- The finger grip on the two control levers under a stool's seat; the same grip serves both.
- Datum: the end of the lever's arm, on its middle line. Outward is positive.
- The lever is steel, 5 mm thick. From the datum a tang 9 mm high runs 26 mm outward. Its lower edge has a notch, 1.5 mm deep, between 13 and 21 mm.
- Fingers lift it from below with up to 50 N, at worst at its tip.
- One lever comes up level, and the seat's underside is then 25 mm above its middle line.
- Found by touch, without looking; cleaned with detergent.
- Two for each stool, 40,000 a year.

A hand that searches under the seat needs a broad, smooth blade, so the grip widens from the arm and ends 102 mm out. Its top is crowned and stays within 10 mm of the lever's middle line, well under the seat.

It is moulded in PA6-GF30 over the tang. The plastic fills the notch and can't be pulled off, so there is no screw or clip to work loose.

At the tip, 50 N gives 50 × 102 = 5.1 Nm at the arm's end. The 26 mm tang passes this on as two opposite forces of about 300 N, which spread over a few MPa in the plastic. A solid block with about 3 mm on each side of the steel surrounds the tang for this.

The rest is a 2.5 mm shell, open below, so that it cools evenly and the mould draws straight. Its upper edge is rounded by 5 mm. The fingers lift by the rim below, where square edges would press into them and feel rough to a searching hand. Both edges of the rim are therefore rounded by 1 mm, all the way round, which leaves 0.5 mm flat between them. The mould parts 1 mm above the foot, where the outer rounding begins, and so still draws straight.

The model, in FreeCAD:

```python
"""Paddle."""

import FreeCAD as App
import Part
from FreeCAD import Vector
from math import copysign, degrees, radians, sin, tan

LEVER_T = 5
TANG_H = 9
TANG_L = 26
PADDLE_FOOT = -7
PADDLE_L, PADDLE_CROWN = 102, [(-5, 8), (45, 8.5), (105, -0.5)]
PADDLE_PLAN = [(0, -13, 7), (32, -27, 50), (PADDLE_L, -18, 16), (PADDLE_L, 20, 22), (44, 39, 42), (0, 13, 7)]


def rounded(corners, z, inset=0):
    """The edges through corners (x, y) or (x, y, radius) at height z, moved inwards by inset."""
    points = [Vector(c[0], c[1], z) for c in corners]
    turns = []
    for i, (x, y, *r) in enumerate(corners):
        back = (points[i - 1] - points[i]).normalize()
        ahead = (points[(i + 1) % len(points)] - points[i]).normalize()
        inward = (back + ahead).normalize()
        half = back.getAngle(ahead) / 2
        corner = points[i] + inward * (inset / sin(half))
        if r:
            radius = r[0] - inset
            reach = radius / tan(half)
            middle = corner + inward * (radius / sin(half) - radius)
            turns.append([corner + back * reach, middle, corner + ahead * reach])
        else:
            turns.append([corner])
    edges = []
    for turn, following in zip(turns, turns[1:] + turns[:1]):
        if len(turn) == 3:
            edges.append(Part.Arc(*turn).toShape())
        edges.append(Part.makeLine(turn[-1], following[0]))
    return edges


def drafted(corners, z, height, taper):
    """A solid on a convex outline at z that narrows by taper degrees over its height."""
    base = rounded(corners, z)
    end = rounded(corners, z + height, abs(height) * tan(radians(taper)))
    faces = [Part.Face(Part.Wire(base)), Part.Face(Part.Wire(end))]
    for a, b in zip(base, end):
        a0, a1 = [v.Point for v in a.Vertexes]
        b0, b1 = [v.Point for v in b.Vertexes]
        if isinstance(a.Curve, Part.Circle):
            angle = degrees(a.LastParameter - a.FirstParameter)
            faces.append(Part.makeLine(a0, b0).revolve(a.Curve.Center, a.Curve.Axis, angle))
        else:
            faces.append(Part.Face(Part.makePolygon([a0, a1, b1, b0, a0])))
    return Part.Solid(Part.Shell(faces))


def crown(arc, inset):
    """All that lies below an arc through three points (x, z), lowered by inset."""
    start, middle, end = [Vector(x, -60, z - inset) for x, z in arc]
    top = Part.Arc(start, middle, end).toShape()
    rest = Part.makePolygon([end, Vector(end.x, -60, -20), Vector(start.x, -60, -20), start])
    return Part.Face(Part.Wire([top] + rest.Edges)).extrude(Vector(0, 120, 0))


def tang():
    """The notch in its lower edge keys the paddle."""
    edge = TANG_H / 2
    return [(x, z, 2.5) for x, z in ((13, -edge), (17, 1.5 - edge), (21, -edge), (TANG_L, -edge), (TANG_L, edge))]


def blade(inset):
    """The paddle as a solid, less a skin."""
    plan = [(x + inset * ((x == 0) - (x == PADDLE_L)), y - copysign(inset, y), r - inset) for x, y, r in PADDLE_PLAN]
    body = drafted(plan, PADDLE_FOOT, 20, 2).common(crown(PADDLE_CROWN, inset))
    top = max(body.Faces, key=lambda f: f.CenterOfMass.z)
    return body.makeFillet(5 - inset, top.Edges)


socket = drafted([(-2, -5.6), (TANG_L + 3, -5.6, 2), (TANG_L + 3, 5.6, 2), (-2, 5.6)], 10, -20, 1)
hollow = blade(2.5).cut(socket)

slot = Part.Face(Part.Wire(rounded([(-1, -TANG_H / 2)] + tang() + [(-1, TANG_H / 2)], -LEVER_T / 2)))
slot = slot.extrude(Vector(0, 0, LEVER_T)).rotated(Vector(0, 0, 0), Vector(1, 0, 0), 90)

paddle = blade(0).cut(hollow).cut(slot)

# The fingers lift by the rim, so both its edges are rounded
rim = min(paddle.Faces, key=lambda f: f.CenterOfMass.z)
result = paddle.makeFillet(1, rim.Edges)
Part.show(result)
```
